- Drives a 12 kg survey boat, ahead and astern. Going ahead it turns clockwise seen from astern.
- Datum: the aft face of the motor's rotor plate, on the shaft's axis.
- Rotor: 35 mm across, reaching 22 mm forward of the datum, with nothing else covering it.
- Plate: two M3 threads 10 mm either side of the axis, and two 4 mm water holes at the same radius, square to them. The water must flow on through.
- Shaft end and a 7 mm clip: stand 2 mm aft of the datum.
- Duct: 78.4 mm bore.
- Fixed hubs, 40 mm across: one ends 23 mm forward, the next starts 5 mm aft. Fixed arms come within 14 mm forward, and vanes within 5 mm aft.
- Duty: about 45 N of thrust, 0.35 N m at 3,500 rpm, 0.5 N m peak.
- Silt, weed and salt water. Five a year.

The rotor sits where a hub would be, so the hub becomes a cap over it: 40 mm outside to match its neighbours, 35.6 mm inside, with 1 mm gaps to the fixed hubs. Its 4 mm end wall takes two countersunk M3 screws and has two 4 mm holes that continue the water's way. A recess shuts in the shaft's clip, so it cannot work off.

Three blades reach 76 mm, which leaves 1.2 mm to the duct. With an even pitch of 76 mm they should take about the rated torque at 3,500 rpm, to be tested. The chord widens from about 21 mm at the hub to 29 mm at the tip, because the duct lets the tips carry load.

Each blade feels about 16 N, some 10 mm outside the hub. Its root is about 21 mm by 2.9 mm, so the stress is near 9 MPa, and 13 MPa at peak torque, low for PA12. Powder printing makes the twisted blades and hollow hub in one piece without tooling.

The part in CadQuery (millimetres):

```python
"""Starboard propeller.

Z runs aft along the shaft's axis from the duct's mouth; the brief's datum, the aft face of the rotor plate, is at z = 29."""

import math
import cadquery as cq

HUB_D = 40
PROP_D, BLADES, PROP_PITCH, BLADE_Z, PROP_HUB_Z = 76, 3, 76, 23, (7, 33)
BLADE = [(16, 19, 3.2), (25, 24, 2.6), (32, 28, 2.2), (39, 29, 2)]  # radius, chord, thickness
ROTOR_D = 35
PLATE_Z = (24.5, 29)
PROP_SCREW_R = 10
GROOVE_W = 0.65
GROOVE_LAND = 1.3
FLUSH_D = 4  # water flows through the rotor, cools the bushes and carries silt out
CLEAR = {3: 3.4, 4: 4.5, 5: 5.5}
SUNK_M3, SUNK_BY = (6.72, 1.86), 0.3  # head of ISO 10642 M3, and how far it lies under the surface
SIDES = (-1, 1)


def sin(degrees):
    return math.sin(math.radians(degrees))


def cos(degrees):
    return math.cos(math.radians(degrees))


def foil(plane, chord, thickness):
    """A round-nosed section on a plane, its chord along the plane's x."""
    points = [(0.5, 0.45 / thickness), (0.2, 0.42), (-0.15, 0.5), (-0.42, 0.3), (-0.5, 0)]
    points += [(u, -v) for u, v in points[-2::-1]]
    points = [(u * chord, v * thickness) for u, v in points]
    return cq.Workplane(plane).spline(points).close().val()


def radial(angle, r, z, twist):
    """The plane that faces outward at a radius, with its x turned from aft by the twist."""
    return cq.Plane(
        origin=(r * cos(angle), r * sin(angle), z),
        xDir=(sin(twist) * sin(angle), -sin(twist) * cos(angle), cos(twist)),
        normal=(cos(angle), sin(angle), 0),
    )


SHAFT_END = PLATE_Z[1] + GROOVE_W + GROOVE_LAND
PROP_SCREW_Z = PROP_HUB_Z[1] - SUNK_BY
FLUSH_HOLES = [(0, side * PROP_SCREW_R) for side in SIDES]


def sunk_hole(body, points, z, depth):
    """Holes for ISO 10642 M3 whose heads lie just under the surface."""
    plane = cq.Workplane("XY", origin=(0, 0, z))
    return (
        body.copyWorkplane(plane)
        .pushPoints(points)
        .circle(SUNK_M3[0] / 2)
        .cutBlind(2)
        .copyWorkplane(plane)
        .pushPoints(points)
        .cskHole(CLEAR[3], SUNK_M3[0], 90, depth)
    )


hand = 1

front, back = PROP_HUB_Z
base = cq.Workplane("XY", origin=(0, 0, front))
envelope = base.circle(PROP_D / 2).extrude(back - front)
prop = base.circle(HUB_D / 2).extrude(back - front)

for k in range(BLADES):
    sections = []
    for r, chord, thickness in BLADE:
        twist = -hand * math.degrees(math.atan2(2 * math.pi * r, PROP_PITCH))
        sections.append(foil(radial(k * 360 / BLADES, r, BLADE_Z, twist), chord, thickness))
    blade = cq.Workplane(obj=cq.Solid.makeLoft(sections))
    prop = prop.union(blade.intersect(envelope))

bore = (
    cq.Workplane("XZ")
    .polyline(
        [
            (0, front),
            (ROTOR_D / 2 + 0.8, front),
            (ROTOR_D / 2 + 0.3, front + 0.5),
            (ROTOR_D / 2 + 0.3, PLATE_Z[1]),
            (4, PLATE_Z[1]),
            (4, SHAFT_END + 0.4),  # shuts the shaft's clip in
            (0, SHAFT_END + 0.4),
        ]
    )
    .close()
    .revolve(360, (0, 0, 0), (0, 1, 0))
)
prop = prop.cut(bore)

prop = sunk_hole(prop, [(side * PROP_SCREW_R, 0) for side in SIDES], PROP_SCREW_Z, 5)
prop = (
    prop.copyWorkplane(cq.Workplane("XY", origin=(0, 0, back)))
    .pushPoints(FLUSH_HOLES)
    .hole(FLUSH_D, 5)
)

result = prop
```
